- Vacuum connection at the foot of an upright pressure gauge; it carries the whole gauge on a tool's DN 16 ISO-KF port.
- Datum: the sealing face, with heights measured upward from it.
- Port side, to ISO 2861: Ø30 rim 3 mm thick, back sloping at 15° for the clamp, recess Ø17.2 × 2.5 mm deep for the centring ring.
- Gauge side: a steel stem tube, bore Ø7.9. Its Ø11.95 end reaches from 6 mm down to 2.5 mm; above 6 mm it is Ø12.7 and rests on this part.
- Once the stem is on, a nut with a Ø30.9 core must pass over this part.
- Load: 120 N sideways, 113 mm up.
- Chlorine, CF4, oxygen plasma; 100 °C bake; vacuum to 1.1 bar absolute many times a day, 4 bar in a fault.
- Helium leakage below 1×10⁻⁹ mbar·l/s.
- 4,000 a year.

The port standard fixes the front and the clamp's taper, so the free choices are the joint to the stem and how the sealing face is made.

- **Material:** 316L should stand the process gases, still to be tested, and, being low in carbon, welds well.
- **Process:** turned from bar. Sealing face, recess and socket come from one chucking, so the socket is square to the port. Turning marks run round the face, not across the seal.
- **Socket:** Ø12, 0.05 mm over the tube's end. It opens into the recess floor, where a laser reaches the seam from the vacuum side and leaves no crevice open to the gas. 
- **Depth:** 3.5 mm, room for a weld 3 mm deep. A moment of about 13 Nm on a Ø12 seam gives 13,000/(π × 6² × 3) = 38 MPa in shear.
- **Collar:** Ø13.6, ending flat at 6 mm, so the tube's Ø12.7 shoulder bears all round, on 0.15 mm outside the lead-in.

The model, in build123d:

```python
"""Flange."""

from math import radians, tan
from build123d import *

EDGE = 0.3
LEAD_IN = 0.2
KF_D, KF_RIM, KF_TAPER, KF_RECESS_D, KF_RECESS_H = 30, 3, 15, 17.2, 2.5
COLLAR_D, FLANGE_H = 13.6, 6
SOCKET_D = 12  # weld socket for the stem tube's lower end
KF_BACK = KF_RIM + (KF_D - COLLAR_D) / 2 * tan(radians(KF_TAPER))
UP = (Align.CENTER, Align.CENTER, Align.MIN)


def rims(part, d):
    """The round edges of that diameter, from the lowest up."""
    return part.edges().filter_by(GeomType.CIRCLE).filter_by(lambda e: abs(2 * e.radius - d) < 0.001).sort_by(Axis.Z)


with BuildPart() as flange:
    Cylinder(KF_D / 2, KF_RIM, align=UP)
    with Locations((0, 0, KF_RIM)):
        Cone(KF_D / 2, COLLAR_D / 2, KF_BACK - KF_RIM, align=UP)
    Cylinder(COLLAR_D / 2, FLANGE_H, align=UP)
    chamfer(rims(flange, KF_D), EDGE)
    Cylinder(KF_RECESS_D / 2, KF_RECESS_H, align=UP, mode=Mode.SUBTRACT)
    Hole(SOCKET_D / 2)
    chamfer(rims(flange, SOCKET_D)[-1], LEAD_IN)

result = flange.part
```
